A compound gear is wanted for the second step of a small toy gearbox, greased and closed. Each gearbox has one, so 50,000 a year.

All in mm, z along the gear's axis:

- fixed steel pin, 1.5 diameter; the bosses at its ends stop at z = −5.0 and 4.6;
- driven by a PA6 pinion with 8 teeth, module 0.5, shifted +0.35, at 8.25 centres, from z = −5.2 to −0.2; reduction 3.125 to 1;
- drives a PA6 wheel with 23 teeth, module 0.5, shifted −0.35, at 7.75 centres, from z = −2.9 to −1.4; reduction 2.875 to 1;
- above z = −0.2 a disc of radius 6.05 turns about the driving pinion's axis;
- the neighbouring steel pin leaves a radius of 7.0 for the wheel, and the housing's side wall 6.86.

When the motor stalls, the torque on this gear is about 9 mN m.

The disc overhead decides the shape. It leaves 8.25 − 6.05 = 2.2 mm round this axis, and an 8-tooth pinion has a tip radius of 2.63 mm. So the pinion has to stop below the disc.

From the bottom up, the gear has a 25-tooth wheel 1.5 mm wide, then a full pinion up to z = −0.8. Above that, a sleeve no more than 3.7 mm across reaches z = 4.4. The pinion's teeth run on along it as low ribs. The sleeve drives nothing, but it makes the bore 9.4 mm long, so the wheel tilts only slightly on its pin. End play is 0.2 mm.

Both mates are PA6, so I mould this gear in acetal. At a stall its pinion pushes with 9 / 2 = 4.5 N over a face of 1.5 mm. With a form factor of 0.3 that is about 20 MPa, which acetal stands.

The bore is 1.7 mm. The gate's scar lies 0.4 mm deep in the wheel's face, clear of hub and teeth.

CAD program (FreeCAD, mm):

```python
"""Second gear."""

import math
import FreeCAD as App
import Part
from FreeCAD import Vector

PRESSURE_ANGLE = 20
PLAY = 0.2
FINE_MODULE, FINE_BACKLASH, FINE_SHIFT = 0.5, 0.1, 0.35
PINION_TEETH = 8
SECOND_TEETH = 25
PINION_ADDENDUM, WHEEL_ADDENDUM = 0.9, 1.1  # contact ratio of the spur stages 1.24, and 1.04 with all the play of the bores taken up
GEAR_PIN_D = 1.5
SLEEVE_D = 3.7
SLEEVE_DRAFT = 0.7
GATE_WELL, GATE_DEEP, GATE_R = 1.6, 0.4, 4  # each gear's gate scar lies sunk in a well
STACK_FROM, SECOND_TO = -5, 4.4  # the hubs of the gears on pins
WHEEL_WIDE = 1.5
WHEEL_GAP = 0.6
THIRD_FROM = STACK_FROM + WHEEL_WIDE + WHEEL_GAP


def tapered(diameter, start, end, draft, x=0):
    """The disc carried up from z = start to z = end, narrowing by the draft."""
    high = end - start
    narrow = high * math.tan(math.radians(draft))
    return Part.makeCone(diameter / 2, diameter / 2 - narrow, high, Vector(x, 0, start))


def half_tooth(radius, teeth, module, shift, backlash):
    """Half the angle, in radians, that an involute tooth covers at a radius."""
    pressure = math.radians(PRESSURE_ANGLE)
    roll = math.acos(min(1, module * teeth / 2 * math.cos(pressure) / radius))
    thickness = module * (math.pi / 2 + 2 * shift * math.tan(pressure)) - backlash / 2
    return thickness / (module * teeth) + math.tan(pressure) - pressure - math.tan(roll) + roll


def gear_outline(teeth, module, shift, addendum, backlash, z):
    """Involute teeth, the first on +X, as a face at that z."""
    root, tip = (module * (teeth / 2 + shift + high) for high in (-1.25, addendum))
    start = module * teeth / 2 * math.cos(math.radians(PRESSURE_ANGLE))
    middle = start + 0.45 * (tip - start)

    def point(tooth, side, radius):
        angle = 2 * math.pi * tooth / teeth + side * half_tooth(radius, teeth, module, shift, backlash)
        return Vector(radius * math.cos(angle), radius * math.sin(angle), z)

    edges = []
    for k in range(teeth):
        edges += [
            Part.makeLine(point(k, -1, root), point(k, -1, start)),  # radial flanks under the base circle
            Part.Arc(point(k, -1, start), point(k, -1, middle), point(k, -1, tip)).toShape(),
            Part.Arc(point(k, -1, tip), point(k, 0, tip), point(k, 1, tip)).toShape(),
            Part.Arc(point(k, 1, tip), point(k, 1, middle), point(k, 1, start)).toShape(),
            Part.makeLine(point(k, 1, start), point(k, 1, root)),
            Part.Arc(point(k, 1, root), point(k + 0.5, 0, root), point(k + 1, -1, root)).toShape(),
        ]
    return Part.Face(Part.Wire(edges))


def fine_pinion(start, end):
    outline = gear_outline(PINION_TEETH, FINE_MODULE, FINE_SHIFT, PINION_ADDENDUM, FINE_BACKLASH, start)
    return outline.extrude(Vector(0, 0, end - start))


def fine_wheel(teeth, start, end):
    outline = gear_outline(teeth, FINE_MODULE, -FINE_SHIFT, WHEEL_ADDENDUM, FINE_BACKLASH, start)
    return outline.extrude(Vector(0, 0, end - start))


def running_bore(start, end):
    bore = (GEAR_PIN_D + PLAY) / 2
    hole = Part.makeCylinder(bore, end - 0.3 - start, Vector(0, 0, start))
    return hole.fuse(Part.makeCone(bore, bore + 0.15, 0.3, Vector(0, 0, end - 0.3)))


def gate_well(radius, face):
    """The well round the gate, in the gear's lower end face at that z."""
    return tapered(GATE_WELL, face, face + GATE_DEEP, 15, radius)


pinion_to = THIRD_FROM + WHEEL_WIDE + WHEEL_GAP

# the pinion's teeth run on as low ribs, clear of the disc overhead
sleeve = tapered(SLEEVE_D, pinion_to, SECOND_TO, SLEEVE_DRAFT).common(fine_pinion(pinion_to, SECOND_TO))

gear = fine_wheel(SECOND_TEETH, STACK_FROM, STACK_FROM + WHEEL_WIDE)
gear = gear.fuse(fine_pinion(STACK_FROM + WHEEL_WIDE, pinion_to))
gear = gear.fuse(sleeve).removeSplitter()
gear = gear.cut(running_bore(STACK_FROM, SECOND_TO))
gear = gear.cut(gate_well(GATE_R, STACK_FROM))

result = gear.removeSplitter()
Part.show(result)
```
